Design the undriven front wheel of a rail cart that moves 3 t at 30 m/min, two shifts a day in wood dust.

All positions are from the middle of the rail, a flat mild steel bar 60 mm wide. The wheel's axis is 100 mm above the rail. The wheel turns on two sealed ball bearings, 40 × 80 × 18 mm, whose outer faces are 37 mm to each side of the middle. Spacers stop the inner rings from outside, with 0.5 mm of play on each side; nothing but the wheel holds the outer rings apart. The wheel must keep the cart on the rail, by guiding on the inboard side only, with 3 mm of play.

The box around it is 140 mm wide inside and 230 mm from front to back.

Load is 12 kN rolling, 22 kN standing while a stack moves off the cart, and about 2.4 kN sideways. 120 wheels a year.

The tread is 200 mm in diameter, as the axis height asks. At 22 kN on 60 mm of rail the contact pressure is 0.418 × √(22,000 × 206,000 / (60 × 100)) = 363 MPa. The wheel is turned from tempered 42CrMo4, so that it outlasts the rail. At 120 a year a turned slug needs no pattern or die.

The tread runs from 37 mm outboard to 33 mm inboard, past both edges of the rail. There a 220 mm flange begins, 3 mm from the rail's edge and 15 mm thick at its root. Its face leans back 2 mm toward the rim, so it doesn't scrape with its edge. It clears the box by 5 mm in front and behind.

The bore is 79.965 mm, a press fit, because the outer rings turn with the wheel. Two grooves for 2.5 mm circlips have their outer edges 19 mm from the middle, behind each bearing, and take the side thrust. Tread, bore and grooves are cut in one chucking, so they run true to each other.

The model, in FreeCAD:

```python
"""Idler wheel."""

import FreeCAD as App
import Part
from FreeCAD import Vector

SIDES = (-1, 1)  # outboard and inboard
WHEEL_D = 200
BEARING_6208 = (40, 80, 18)
LEAD_IN = 0.8
TREAD_OUT, TREAD_IN, FLANGE_T, FLANGE_D, FLANGE_LEAN, WHEEL_CHAMFER = 37, 33, 15, 220, 2, 2  # from the rail's middle
IDLER_BORE = BEARING_6208[1] - 0.035  # P7
CIRCLIP_GROOVE_D = 83.5
CIRCLIP_GROOVE_W = 2.65
CIRCLIP_Z = TREAD_OUT - BEARING_6208[2]


def half_section(points):
    """The section of a turned piece, from (radius, z) corners, ready to revolve about z."""
    corners = [Vector(r, 0, z) for r, z in points]
    return Part.Face(Part.makePolygon(corners + corners[:1]))


def wheel_rim():
    """From the tread's outboard face over the flange; z = 0 is the middle of the rail, +z is inboard."""
    tread, flange, back, c = WHEEL_D / 2, FLANGE_D / 2, TREAD_IN + FLANGE_T, WHEEL_CHAMFER
    return [(tread - c, -TREAD_OUT), (tread, c - TREAD_OUT), (tread, TREAD_IN), (flange - c, TREAD_IN + FLANGE_LEAN), (flange, TREAD_IN + FLANGE_LEAN + c), (flange, back - c), (flange - c, back)]


bore, back = IDLER_BORE / 2, TREAD_IN + FLANGE_T
section = half_section([(bore, LEAD_IN - TREAD_OUT), (bore + LEAD_IN, -TREAD_OUT), *wheel_rim(), (bore + LEAD_IN, back), (bore, back - LEAD_IN)])
wheel = section.revolve(Vector(0, 0, 0), Vector(0, 0, 1), 360)
for k in SIDES:
    z = k * (CIRCLIP_Z - CIRCLIP_GROOVE_W / 2)
    wheel = wheel.cut(Part.makeCylinder(CIRCLIP_GROOVE_D / 2, CIRCLIP_GROOVE_W, Vector(0, 0, z - CIRCLIP_GROOVE_W / 2)))

result = wheel
Part.show(result)
```
